When a door of our delivery cabinet slides open, the guest sees the gap beside the compartment, where rails and belts run. Close it with a flat trim on each side. Datum: y from the cabinet's middle, z from the floor.

Free space: y 140.5 (compartment wall) to y 192.5 (side panel), z 283 (sill) to z 912 (top's rim). Depth is 6 mm at most, not counting the button heads of the screws, which have room in front. A deck edge up to z 286 intrudes from y 140.5 to 162.

Behind it stands a column with M4 threads at y 156.5, z 312, 600 and 885.

Two door arms pass through and travel up and down:
- one fills y 172 to 177
- one fills y 185 to 190

Both sweep z 321.5 to 692.5. The doors are fitted with their arms already on, from the front.

Hands and parcels brush against it daily. The colour is white. 4,000 a year, one version for both sides.

It is a flat part with long slots, touched every day, so it is laser cut from 5 mm 5052 aluminium and powder coated white. The edges of the outline and of the inner slot are broken by 0.3 mm on both faces, because hands meet them. Breaking the outline alone would leave the inner slot with sharp edges 374 mm long, and hands brush over them too.

The plate fills the gap from y 141 to 191.8 and from z 283.5 to 911, with small joints all round. A step 22 × 3 mm at the foot clears the deck's edge.

Both slots run from z 320 to 694, which is 1.5 mm beyond each end of the arms' sweep. The inner one spans y 171 to 178.5. The outer one starts at y 184 and is left open at the edge, since less than 2 mm of metal would remain beyond its arm.

Between the slots stands a strip only 5.5 mm wide and 374 mm long. It is the reason for 5 mm plate, as thin sheet would bend there at the first knock.

Three 4.5 mm holes take the column's screws. The plate is flat, so turned over it serves the other side.

CAD program (FreeCAD, mm):

```python
"""Jamb, the flat trim. It is drawn lying down: x is the brief's y, y is the brief's z, and the thickness runs along z."""

import FreeCAD as App
import Part
from FreeCAD import Vector

EDGE_BREAK = 0.3  # of the edges of the outline and the inner slot, on both faces; the screw holes are left as cut
GAP = 0.5  # half of a joint line
RIM_Z0 = 912
SILL_Z = 283
DOOR_INSET = 13
JAMB_Y0 = 141
JAMB_Y1 = 191.8
JAMB_T = 5
JAMB_SCREW_Z = (312, 600, 885)
SLOT_Z0, SLOT_Z1 = 320, 694
DECK_T = 3
UPRIGHT = (30, 20)
UPRIGHT_SIDE_HOLE = 5.5
DOOR_TRAVEL, RAIL_Z = 279, 507
DOORS = {"lower": (DOOR_INSET, -142, RAIL_Z - DOOR_TRAVEL / 2), "upper": (0, -69, RAIL_Z + DOOR_TRAVEL / 2)}
BLADE_Y = 187
BLADE_T = 3
SHOULDER_H = 2
GUIDE_H = 13
CLEAR = {3: 3.4, 4: 4.5, 5: 5.5, 6: 6.6}  # ISO 273, medium
SIDES = (1, -1)


def blade_y(door):
    return BLADE_Y - DOORS[door][0]


def seat_y(door):
    return blade_y(door) - GUIDE_H


RAIL_UPRIGHTS = [(DOORS[door][1], s * (seat_y(door) - UPRIGHT[1] / 2)) for door in DOORS for s in SIDES]
JAMB_SCREW_Y = RAIL_UPRIGHTS[0][1] + UPRIGHT_SIDE_HOLE

z0, z1 = SILL_Z + GAP, RIM_Z0 - 2 * GAP
jamb = Part.makeBox(JAMB_Y1 - JAMB_Y0, z1 - z0, JAMB_T, Vector(JAMB_Y0, z0, 0))
cuts = [Part.makeBox(22, DECK_T, JAMB_T, Vector(JAMB_Y0, z0, 0))]  # clears the deck
for name, width in (("lower", BLADE_T + 1.5), ("upper", 10)):
    corner = Vector(blade_y(name) - SHOULDER_H - 1, SLOT_Z0, 0)
    cuts.append(Part.makeBox(SHOULDER_H + 1 + width, SLOT_Z1 - SLOT_Z0, JAMB_T, corner))
for z in JAMB_SCREW_Z:
    cuts.append(Part.makeCylinder(CLEAR[4] / 2, JAMB_T, Vector(JAMB_SCREW_Y, z, 0)))
jamb = jamb.cut(cuts).removeSplitter()

edges = [e for e in jamb.Edges if isinstance(e.Curve, Part.Line) and e.BoundBox.ZLength < 0.01]
jamb = jamb.makeChamfer(EDGE_BREAK, edges)

result = jamb
Part.show(result)
```
